Each drive wheel of an indoor robot is pressed to the floor by an upright coil spring. After assembly, a steel screw from above presses the spring to its working length. This part sits between screw and spring.

- Spring: 25 mm outside, 20 mm inside, closed end; it must stay centred under the screw.
- Screw: M6, on the spring's axis, with a flat tip 4.7 mm across. It turns against the part while it is being set, and the spring should not turn with it.
- Force: up to 185 N, when the wheel is pushed right up.
- The part is held only by spring and screw, and must not tilt or fall out.
- No lubrication; 1,000 a year.

A steel tip has to turn on this part without grease, so it is turned from acetal rod, which slides well on steel. The tip presses with 185 N / 17 mm² = 11 MPa, which acetal bears easily.

A flange 24 mm across and 4 mm thick takes the coil's end. Below it an 18 mm spigot reaches 10 mm into the spring, with 1 mm of room all round, and its last 3 mm taper so that the coil finds it.

The screw enters a 6.2 mm bore, 9 mm deep. Its tip therefore pushes 5 mm beyond the plane where the coil bears, inside the spring. Thrust from there pulls the seat straight; a tip on the flat top could let it tilt. The bore also keeps the seat from slipping sideways off the screw, and 5 mm of acetal remain under the tip.

The part in build123d (millimetres):

```python
"""Upper spring seat, drawn upside down: z = 0 is its top face, where the screw enters, and z runs down into the spring."""

from build123d import *

SEAT_D = 24
SEAT_T = 4
SEAT_SPIGOT_D = 18
SEAT_SPIGOT_L = 10
JACK_BORE = (6.2, 9)


def rounded(corners):
    """A sketch through corners (x, y) or (x, y, radius)."""
    with BuildSketch() as outline:
        area = sum(p[0] * q[1] - p[1] * q[0] for p, q in zip(corners, [*corners[1:], corners[0]]))
        Polygon(*[c[:2] for c in (corners if area > 0 else corners[::-1])], align=None)
        for x, y, r in (c for c in corners if len(c) > 2 and c[2] > 0):
            fillet(outline.vertices().sort_by_distance((x, y, 0))[0], r)
    return outline.sketch


def turned(profile):
    """A solid of revolution about z through corners (radius, z) or (radius, z, fillet)."""
    with BuildPart() as solid:
        with BuildSketch(Plane.XZ):
            add(rounded(profile))
        revolve(axis=Axis.Z)
    return solid.part


SEAT_OUTSIDE = [(SEAT_D / 2, 0), (SEAT_D / 2, SEAT_T), (SEAT_SPIGOT_D / 2, SEAT_T), (SEAT_SPIGOT_D / 2, SEAT_T + SEAT_SPIGOT_L - 3), (SEAT_SPIGOT_D / 2 - 1.5, SEAT_T + SEAT_SPIGOT_L)]

r, deep = JACK_BORE[0] / 2, JACK_BORE[1]

result = turned([(0, deep), (r, deep), (r, 1), (r + 1, 0), *SEAT_OUTSIDE, (0, SEAT_T + SEAT_SPIGOT_L)])
```
